Users set a milling motor's speed with a thumb wheel at its rear end. Please design the wheel.

It is pressed on a potentiometer's D shaft, 6 mm across and 4.5 over the flat, which turns through 300° and ends 0.25 mm past the wheel's mid-plane. The shaft's axis lies 10.5 mm inside a face that looks rearward, the floor of a notch across the motor's rear end. The notch is about 21 mm deep, 10.5 mm high at its floor, and widens toward the rear. The wheel shows through a slot in that face, 27 mm wide and 7.8 mm high, in a wall 2.5 mm thick; the slot's middle is the wheel's mid-plane.

The wheel should stand out far enough to be turned by one thumb, at least 3 mm, and show six speeds. Dust and mains parts are behind it, so the gap should stay under 1 mm above and below. 20,000 a year.

With its axis 10.5 mm inside the face, a 30 mm wheel stands out by 4.5 mm. At the wall's inner side it is still only 25.4 mm wide, so it passes the 27 mm slot. A thickness of 6.4 mm leaves 0.7 mm above and below. The slot's edges then also keep the wheel from working off its shaft.

It is injection moulded in flame-retardant PC-ABS, which shrinks little, so the D hole stays true; the hole is 0.08 mm tight. The wheel is a shallow cup: a web of about 3 mm closes one face, with a rim and a hub on it. This avoids a thick disc that would sink, and leaves about 3.4 mm of grip on the shaft.

Eighteen flutes run straight across the rim for the thumb, in threes, and draw with the mould. Six ticks stand 60° apart, so five steps make up the 300° of travel. Ticks alone would look the same at every speed, and a cutter could be started too fast. So the numerals 1 to 6, 2.5 mm high, are marked by laser on the rim, in the 3.4 mm between each tick and the closed face; the PC-ABS is a black grade that a laser marks light. Flutes all round, 12° apart, would leave only 1.6 mm of rim between them, hardly a numeral's width, so there are none beside the ticks, and each numeral has almost 8 mm.

At each speed its numeral stands in the middle of the slot, while its neighbours lie 3 mm inside the face. The numerals rise as the shaft turns clockwise, seen on its end; the controller's designer is asked to make the speed rise the same way.

CAD program (CadQuery, mm):

```python
"""Speed dial.

The wheel's axis is Z. Its closed face lies at z = 0, 3.2 mm below the mid-plane, and the shaft comes in from above.
NOTCH_Z, BOARD_Z, POT_END and DIAL_Z are heights from the axis of the motor's spindle.
"""

import cadquery as cq

PLASTIC_FIT = 0.08
NOTCH_Z = (-15.5, -5)
BOARD_Z = 7
POT_SHAFT = 6
POT_FLAT = 4.5
POT_END = BOARD_Z - 17.5
DIAL_D = 30
DIAL_H = 6.4
DIAL_Z = sum(NOTCH_Z) / 2


def d_shaft(tight=0):
    """Section of a potentiometer's 6 mm D shaft."""
    flat = POT_FLAT - (POT_SHAFT + tight) / 2
    return (
        cq.Sketch()
        .circle((POT_SHAFT - tight) / 2)
        .push([(flat + POT_SHAFT / 2, 0)])
        .rect(POT_SHAFT, POT_SHAFT, mode="s")
        .reset()
    )


web = POT_END - DIAL_Z + DIAL_H / 2

# grip flutes, in threes between the ticks; the rim beside each tick stays plain for its numeral
flutes = cq.Workplane("XY")
for start in (-12, 0, 12):
    flutes = flutes.polarArray(DIAL_D / 2 + 0.3, start, 360, 6).circle(0.8)
flutes = flutes.extrude(DIAL_H, taper=-1)

# a tick at each of the six speeds; between it and the closed face a laser marks
# its numeral, 2.5 mm high, from 1 at 150 degrees down to 6 at -150
ticks = (
    cq.Workplane("XY")
    .workplane(offset=DIAL_H)
    .polarArray(DIAL_D / 2, 30, 360, 6)
    .rect(1.2, 0.6)
    .extrude(-3)
)

floor = cq.Workplane("XY").workplane(offset=web)
recess = floor.circle(DIAL_D / 2 - 2.2).extrude(DIAL_H, taper=-1)
boss = floor.circle(POT_SHAFT / 2 + 1.8).extrude(DIAL_H - web, taper=1)
shaft = floor.placeSketch(d_shaft(PLASTIC_FIT)).extrude(DIAL_H)

dial = (
    cq.Workplane("XY")
    .circle(DIAL_D / 2)
    .extrude(DIAL_H, taper=1)
    .cut(flutes)
    .cut(ticks)
    .cut(recess)
    .union(boss)
    .cut(shaft)
)

result = dial
```
